Your part turns magnetic pull into sound in a headphone earpiece. Two steel pole faces, each 10 × 2 mm and side by side near the centre, lie 0.30 mm below its underside. A permanent field of 0.19 T in both gaps pulls on it all the time, and the signal makes that pull vary. It must carry the flux from one pole to the other and must never be drawn onto them at rest.

Its edge is clamped between two flat phenolic faces that begin at 39 mm diameter. The lower face ends at 42.2 mm, where a chamfer starts. The upper face is inside a screw cap, whose thread crests, 42.9 mm across, pass round the disc and centre it.

Speech and Morse matter most, so the first resonance should fall between 800 and 1,200 Hz. Moist air reaches both sides. Plan for 40,000 a year.

It must be magnetic and springy, and thickness is the one real choice. In steel, clamped at 39 mm, the plate formula gives 1,000 Hz at 0.15 mm.

The poles pull with B²A/2μ0 = 0.19² × 40 mm² / 2μ0 = 0.6 N. A load at the centre bows such a disc by Fa²/16πD, about 0.07 mm, which leaves most of the 0.30 mm gap. At 0.10 mm the same formula would give over 0.2 mm, but at twice its own thickness the disc also stretches, which holds the bow to about 0.13 mm under the same 0.6 N. That is nearly half the gap, and the pull grows as the gap closes, so 0.10 mm leaves too little margin against the disc being drawn onto the poles. The magnet also softens the disc somewhat, so the true resonance will lie lower and has to be measured.

The outline is a plain 42 mm disc. Centred, that gives 1.5 mm of clamped edge all round and stays on the flat of the lower face. The cap's thread lets it lie about 0.5 mm off centre; then 1 mm stays clamped on one side, and on the other the edge reaches 0.4 mm over the chamfer, which does no harm. It is blanked from DC01 strip, must be flat and free of burrs to seal at the edge, and is lacquered against rust.

CAD program (FreeCAD, mm):

```python
"""Diaphragm."""

import FreeCAD as App
import Part
from FreeCAD import Vector

DIAPHRAGM_D = 42
DIAPHRAGM_T = 0.15

result = Part.makeCylinder(DIAPHRAGM_D / 2, DIAPHRAGM_T)
Part.show(result)
```
